- Job: floor plate of a 6 kg indoor robot; it carries four wheel drives and the posts of the upper stack.
- Datum: plate centre, x and y along the axles. The top face is 22 mm above the floor, and 8 mm must stay clear below all screws.
- Posts with M3 end threads: (±60, ±70).
- Motor plates, 5 mm thick, each with two tabs 10 wide and 4.8 long, with 3.5 mm root fillets. Tab centres: (3, -59.5), (27, -59.5), (-3, 59.5), (-27, 59.5), (±59.5, ±23).
- Their feet, for M3: (-18, -68), (48, -68), (18, 68), (-48, 68), (±68, ±44).
- Bearing blocks, for M4: (-31, -89), (61, -89), (31, 89), (-61, 89), (±89, ±46).
- At the plate's height, wheel hubs turn from 115 mm out.
- Worst load: two opposite wheels carry 30 N each, 147 mm out.
- Two a year.

Everything that mates here is a hole or slot straight through, so one flat sheet does the job. I cut it by laser from 5 mm acrylic, with no tooling for two a year.

A 200 mm square leaves almost 9 mm between the outermost block holes and the edge and stays 15 mm clear of the hubs.

For strength I put the whole weight at the centre: 30 × 147 = 4,410 N·mm. The two slots that cross the middle leave 189 mm of width, so the stress is about 5.6 MPa. I allow 10 in acrylic.

The slots measure 17.3 × 5.3 mm. The extra length clears the fillets at the tabs' roots, so the motor plates sit flat, and 0.3 mm of play lets the tabs drop in. Screw holes are 3.6 mm for M3 and 4.5 mm for M4, which takes up small errors between the drives. The corners have a 1 mm radius.

The part in build123d (millimetres):

```python
"""Base plate. The origin is the middle of its underside, 17 mm above the floor."""

from build123d import *

CLEAR_M3, CLEAR_M4 = 3.6, 4.5  # ISO 273; M3 is of the coarse series, for acrylic
SHEET = 5
FRAME_W = 200  # side of the base
BASE_TOP = 22
CORNER_R = 1
POST_X, POST_Y = 60, 70
THROUGH_POSTS = [(POST_X, -POST_Y), (-POST_X, POST_Y)]  # an upper post stands on the lower one
SHORT_POSTS = [(-POST_X, -POST_Y), (POST_X, POST_Y)]
LOWER_POSTS = THROUGH_POSTS + SHORT_POSTS
WHEEL_D = 100
AXLE_Z = WHEEL_D / 2
GEAR_L = 14
GEAR_RECESS_DEPTH = 3
BEARING_W = 6
SPACER_L = 5
MOTOR_R, PLATE_T = 57, 5
PLATE_OUT = MOTOR_R + PLATE_T
SPACER_R = MOTOR_R + BEARING_W  # the inner bearing and the motor's boss both end here
GEAR_R = SPACER_R + SPACER_L - GEAR_RECESS_DEPTH
BLOCK_R = GEAR_R + GEAR_L + SPACER_L
AXLE_H = AXLE_Z - BASE_TOP
BLOCK_T = 10
EAR_HOLE = 46
BLOCK_OFFSET = 15
TAB_L = 10
TAB_PLAY = 0.3
ROOT_R = 3.5
FOOT_HOLE_IN, FOOT_HOLE_OUT = 8, 6  # from the motor plate's end, and from its outer face
LOW = dict(span=(-26, 56), tabs=(3, 27), bearing=0, motor_turn=-90, block=BLOCK_OFFSET)
HIGH = dict(span=(-52, 52), tabs=(-23, 23), bearing=60, motor_turn=180, block=0)
DRIVES = [("near", 0, LOW, 36), ("right", 90, HIGH, 16), ("far", 180, LOW, 30), ("left", 270, HIGH, 23)]


def spot(place, x=0, y=0, z=0):
    return tuple(round(v, 3) for v in (place * Pos(x, y, z)).position)


def drive_frame(heading):
    """Origin on the robot's middle at axle height; z runs out along the axle, y is up."""
    return Rot(0, 0, heading) * Pos(0, 0, AXLE_Z) * Rot(90, 0, 0)


def foot_holes(kind):
    return kind["span"][0] + FOOT_HOLE_IN, kind["span"][1] - FOOT_HOLE_IN


FRAMES = [drive_frame(heading) for _, heading, _, _ in DRIVES]
KINDS = [kind for _, _, kind, _ in DRIVES]
FEET = [f * Pos(x, -AXLE_H, PLATE_OUT + FOOT_HOLE_OUT) * Rot(-90, 0, 0) for f, k in zip(FRAMES, KINDS) for x in foot_holes(k)]
EARS = [f * Pos(k["block"] + x, -AXLE_H, BLOCK_R + BLOCK_T / 2) * Rot(-90, 0, 0) for f, k in zip(FRAMES, KINDS) for x in (-EAR_HOLE, EAR_HOLE)]

with BuildPart() as base:
    with BuildSketch():
        RectangleRounded(FRAME_W, FRAME_W, CORNER_R)
        with Locations(*LOWER_POSTS, *[spot(p)[:2] for p in FEET]):
            Circle(CLEAR_M3 / 2, mode=Mode.SUBTRACT)
        with Locations(*[spot(p)[:2] for p in EARS]):
            Circle(CLEAR_M4 / 2, mode=Mode.SUBTRACT)
        with Locations(*[Rot(0, 0, heading) * Pos(x, -MOTOR_R - PLATE_T / 2) for _, heading, kind, _ in DRIVES for x in kind["tabs"]]):
            Rectangle(TAB_L + 2 * ROOT_R + TAB_PLAY, PLATE_T + TAB_PLAY, mode=Mode.SUBTRACT)
    extrude(amount=SHEET)

result = base.part
```
